- Isolates a blower motor from its bracket. Two identical pieces grip each of three bracket feet, one from each side.
- Datum: post axis and the foot's near face.
- Foot: 4 mm thick, with an 11 mm hole.
- Post through the hole: 8.6 mm at its root, 8.0 mm at its tip, 14 mm long.
- Beyond each face of the foot, 5 mm of space remains to a flat metal face: the motor cover on one side, a 15 mm washer on the other.
- Posts stand on a 30 mm radius. The motor weighs about 1.6 kg, with its centre 65 mm from the feet and its axis level.
- It runs at 43 Hz and should rock at under half of that.
- Neither piece may lose contact under the motor's weight.
- -25 to 50 °C, in moving air.
- 300,000 a year.

The overhung weight gives 15.7 N × 65 mm = 1,020 Nmm. Three posts on a 30 mm radius turn that into 1,020 / 45 = 23 N at the worst one.

EPDM stands the air and the cold, and 40 Shore A is soft enough to isolate. The lip is 15 mm across and 5.8 mm high, so the 5 mm space squeezes it by 0.8 mm. With a modulus near 1.7 MPa over a mean 104 mm² it gives 30 N/mm, and about 40 N/mm once squeezed, or 80 N/mm a pair. The weight then moves it by about 0.3 mm, and both pieces stay in contact.

An 11 mm neck, 1.8 mm long, lines the foot's hole from each side. The bore is 8 mm there and hugs the post, then flares to 11 mm so that the lip works free of it. This top-hat shape has no undercut and leaves a plain two-part rubber mould. The rocking frequency needs a test.

The part in FreeCAD (millimetres):

```python
"""Rubber mount."""

import FreeCAD as App
import Part
from FreeCAD import Vector

MOUNT_D = 15
MOUNT_NECK = 11
MOUNT_LIP = 5
MOUNT_SQUEEZE = 0.8
POST_D = 8
FOOT_T = 4


def turned(*points):
    """A body of revolution about z."""
    corners = [Vector(r, 0, z) for r, z in points]
    section = Part.Face(Part.makePolygon(corners + corners[:1]))
    return section.revolve(Vector(0, 0, 0), Vector(0, 0, 1), 360)


bore, neck, out, lip = POST_D / 2, MOUNT_NECK / 2, MOUNT_D / 2, MOUNT_LIP + MOUNT_SQUEEZE

body = turned((bore, 0.2 - FOOT_T / 2), (neck, 0.2 - FOOT_T / 2), (neck, 0), (out, 0), (out, lip), (neck, lip), (bore, 0))

# Round the outer top rim
rim = [
    e for e in body.Edges
    if isinstance(e.Curve, Part.Circle)
    and abs(e.Curve.Radius - out) < 1e-6
    and abs(e.Curve.Center.z - lip) < 1e-6
]
result = body.makeFillet(0.5, rim)
Part.show(result)
```
